Hand controls on a lifting arm sit in a slim sheet-metal channel. Its upper end needs a closure that also lets the air tubes in.

- Channel: 46 mm wide and 54 mm deep outside, 2 mm walls, 2 mm inside corner radius; its back is open. The closure is welded in.
- A removable lid covers the back. Two M3 screws hold it here, 15 mm either side of the middle and 3 mm from the channel's end.
- The tubes arrive in a 14 mm sleeve, through an M20 × 1.5 gland.
- Valves inside reach 26 mm back from the channel's front face, and the tubes must pass behind them.
- 240 a year, in paper dust.

Two threads set the thickness. At 6 mm the plate gives the M20 × 1.5 gland four turns. It also leaves 1.5 mm of steel on either side of the M3 threads, which run 8 mm into its rear edge, on its centre line.

The outline is 42 × 52 mm and fills the channel between its walls. The two front corners are rounded to 2.5 mm, so they clear the channel's 2 mm inside radius.

The gland's hole is centred 39 mm behind the channel's front face. Its near edge is then at 29 mm, behind the valves, and 5 mm of plate remains toward the lid.

Laser cutting from S235 makes outline and hole in one pass. The threads are tapped after welding, so heat and spatter cannot spoil them. The plate is coated together with the handlebar it belongs to.

The model, in CadQuery:

```python
"""Pod top."""

import cadquery as cq

PITCH = {3: 0.5, 4: 0.7, 5: 0.8, 6: 1, 8: 1.25, 10: 1.5, 12: 1.75, 16: 2}  # ISO 261 coarse
POINT = 0.3  # height of a 118 degree drill point, in diameters
POD_W = 46
POD_D = 54
POD_T = 2
POD_END = 6
POD_GLAND_Y = 39
POD_SCREWS = 30


def core(d):
    """The tap drill."""
    return round(d - PITCH[d] + 1e-6, 1)


def tapped(d, deep):
    """A blind thread into -y, drilled three pitches deeper."""
    drill = core(d)
    bottom = deep + 3 * PITCH[d]
    return (
        cq.Workplane("XY")
        .polyline([
            (0, 0),
            (d / 2, 0),
            (d / 2, -deep),
            (drill / 2, -deep),
            (drill / 2, -bottom),
            (0, -bottom - POINT * drill),
        ])
        .close()
        .revolve(360, (0, 0, 0), (0, 1, 0))
    )


gland = True

end = (
    cq.Workplane("XY", origin=(0, POD_T, 0))
    .box(POD_W - 2 * POD_T, POD_D - POD_T, POD_END, centered=(True, False, False))
    .edges("|Z and <Y")
    .fillet(POD_T + 0.5)
)
if gland:
    end = end.faces(">Z").workplane(origin=(0, POD_GLAND_Y, POD_END)).hole(20)  # M20 x 1.5

for side in (-1, 1):
    end = end.cut(tapped(3, 8).translate((side * POD_SCREWS / 2, POD_D, POD_END / 2)))

result = end
```
